The flight controller sits on top of a drone's frame, where mechanics work with the canopy off. It needs protection from tools, fingers and loose leads.

The board is 56 mm square and 1.6 mm thick, with corners of 4 mm radius, and its upper face is the datum. It has four 3.2 mm holes on a 45 mm square. M3 screws, 20 mm long, pass down through them, a 5 mm spacer and a 1.2 mm tray into lock nuts 4 mm high. Plugs leave on all four sides, within 17 mm of each side's middle and up to 5 mm above the board. They must come out without disturbing the board. Parts on the board stay below 5 mm.

There is no load beyond the screws' clamping and a hand leaning on it. It can be warm and sunny during repairs. Only 150 a year are needed, and the board may gain plugs later.

At 150 a year, with plugs that may change, a mould would not pay. The cover is printed in ASA, which bears sun and warmth, and it prints lid down without supports inside.

It matches the board at 56 mm square and is 7 mm high. The lid is 1.4 mm thick, which leaves 5.6 mm above the board. Each side has an opening 37 mm wide and 5.2 mm high, so every plug can be pulled with the cover on.

What remains at the corners is solid round the screw holes. These corner posts stand on the board and take the clamping force, so the lid is not bent. The openings end just short of them. The height also suits the screws: 7 + 1.6 + 5 + 1.2 + 4 = 18.8 mm, so a 20 mm screw passes fully through its lock nut.

The part in CadQuery (millimetres):

```python
"""Controller cover."""

import cadquery as cq

QUARTERS = [(1, 1), (-1, 1), (-1, -1), (1, -1)]
M3_CLEAR = 3.4
BOARD_R = 4
FC_SIZE, FC_HOLES = 56, 45
COVER_H, COVER_WALL, COVER_PORT_W, COVER_PORT_H, COVER_POST_D = 7, 1.4, 37, 5.2, 7.4


def grid(x, y):
    """The corners of a rectangle x by y about the origin."""
    return [(sx * x / 2, sy * y / 2) for sx, sy in QUARTERS]


room = COVER_H - COVER_WALL
post = FC_SIZE - FC_HOLES + COVER_POST_D
posts = (
    cq.Workplane("XY")
    .pushPoints(grid(FC_SIZE, FC_SIZE))
    .rect(post, post)
    .extrude(room)
    .edges("|Z")
    .fillet(COVER_POST_D / 2)
)
pocket = (
    cq.Workplane("XY")
    .rect(FC_SIZE - 2 * COVER_WALL, FC_SIZE - 2 * COVER_WALL)
    .extrude(room)
    .cut(posts)
)
port = cq.Workplane("XY").rect(COVER_PORT_W, 2 * FC_SIZE).extrude(COVER_PORT_H)

cover = (
    cq.Workplane("XY")
    .rect(FC_SIZE, FC_SIZE)
    .extrude(COVER_H)
    .edges("|Z")
    .fillet(BOARD_R)
    .faces(">Z")
    .chamfer(0.5)
    .cut(pocket)
)
for turn in (0, 90):
    cover = cover.cut(port.rotate((0, 0, 0), (0, 0, 1), turn))

result = cover.pushPoints(grid(FC_HOLES, FC_HOLES)).circle(M3_CLEAR / 2).cutThruAll()
```
